A thermal fuse guards a water heater against boiling dry, and only works if its body lies firmly against the underside of the hot steel floor. The body is a cylinder of 5 mm diameter and 14 mm length in an insulating sleeve; an M3 stud, 6 mm long, stands on the floor 16 mm to the side of the fuse's axis and takes a toothed washer and a nut. The floor runs at about 120 °C day after day and passes 172 °C in a fault. One per heater makes 30,000 a year.

Steady contact at 120 °C asks for a metal spring; plastic would creep. I use 0.3 mm strip of 301 spring steel, 10 mm wide, pierced and bent on a multi-slide.

A flat foot with a 3.4 mm hole goes over the stud. From it an arm leads to an arch over the fuse's body. The arch is 4.8 mm wide inside, so it grips the 5 mm body by 0.2 mm and the fuse can't slide out.

With the fuse in place the arm stands 5° off the floor. A clip bent to that shape would only touch the body, with no force. So the free arm lies in line with the foot, and the arch leans 5° away from the stud; the middle of its inside is then only 4 mm above the floor. The fuse then lifts the arch by about 1 mm, and the arm, flexed over 13 mm from the washer's edge, goes on pressing the body against the steel with about 5.5 N. That puts some 480 MPa in the strip, which hard-rolled 301 bears without setting. The clip covers 10 of the body's 14 mm and stays clear of the leads. The arch's corners are rounded by 2.4 mm outside, close to the body's own curve, so they don't cut the sleeve.

CAD program (OpenSCAD, mm):

```openscad
// Clip, drawn free, as it is made, and upside down: z = 0 is the floor's underside, and the stud stands on it at the origin.

$fn = 96;

SMALL_HOLE = 3.4;
FUSE_D = 5;
CLIP_T = 0.3;
CLIP_W = 10;
CLIP_REACH = 16;
CLIP_PINCH = 0.2;
CLIP_LIFT = 5;
CLIP_H = FUSE_D + CLIP_T;
JAW = (FUSE_D - CLIP_PINCH) / 2 + CLIP_T;
JAW_Z = CLIP_T + (CLIP_REACH - JAW - CLIP_W / 2) * tan(CLIP_LIFT);  // the fuse lifts the clip's arm
CLIP_LINE = [[-CLIP_W / 2, CLIP_T, 0], [CLIP_W / 2, CLIP_T, 6 * CLIP_T], [CLIP_REACH - JAW, JAW_Z, 4 * CLIP_T],
             [CLIP_REACH - JAW, CLIP_H, 2.4], [CLIP_REACH + JAW, CLIP_H, 2.4], [CLIP_REACH + JAW, JAW_Z, 0]];  // with the fuse in place

// The line before the fuse lifts the arm: without its first bend, and with all that follows swung back by that angle.
function free_line(line, lift) =
    let (x0 = line[1][0], y0 = line[1][1])
    [line[0],
     for (i = [2 : len(line) - 1])
         let (dx = line[i][0] - x0, dy = line[i][1] - y0)
         [x0 + dx * cos(lift) + dy * sin(lift), y0 - dx * sin(lift) + dy * cos(lift), line[i][2]]];

function along(heading) = [cos(heading), sin(heading)];
function left(heading) = [-sin(heading), cos(heading)];

// One face of the sheet, at a depth to the right of the line
function sheet_face(line, depth) =
    let (last = len(line) - 1,
         points = [for (p = line) [p[0], p[1]]],
         headings = [for (i = [0 : last - 1])
                         let (d = points[i + 1] - points[i]) atan2(d[1], d[0])])
    [points[0] - depth * left(headings[0]),
     for (i = [1 : last - 1])
         let (before = headings[i - 1],
              turn = headings[i] - before,
              side = sign(turn),
              radius = line[i][2],
              setback = radius * tan(abs(turn) / 2),
              start = points[i] - setback * along(before),
              centre = start + side * radius * left(before),
              steps = ceil($fn * abs(turn) / 360))
         for (k = [0 : steps])
             centre - (side * radius + depth) * left(before + turn * k / steps),
     points[last] - depth * left(headings[last - 1])];

// Bent sheet, with the metal on the right of a line of [x, y, radius].
module sheet_section(line, thickness) {
    front = sheet_face(line, 0);
    back = sheet_face(line, thickness);
    polygon(concat(front, [for (i = [len(back) - 1 : -1 : 0]) back[i]]));
}

module clip() {
    difference() {
        rotate([90, 0, 0])
            linear_extrude(height = CLIP_W, center = true)
                sheet_section(free_line(CLIP_LINE, CLIP_LIFT), CLIP_T);
        cylinder(d = SMALL_HOLE, h = 2 * CLIP_H, center = true);
    }
}

clip();
```
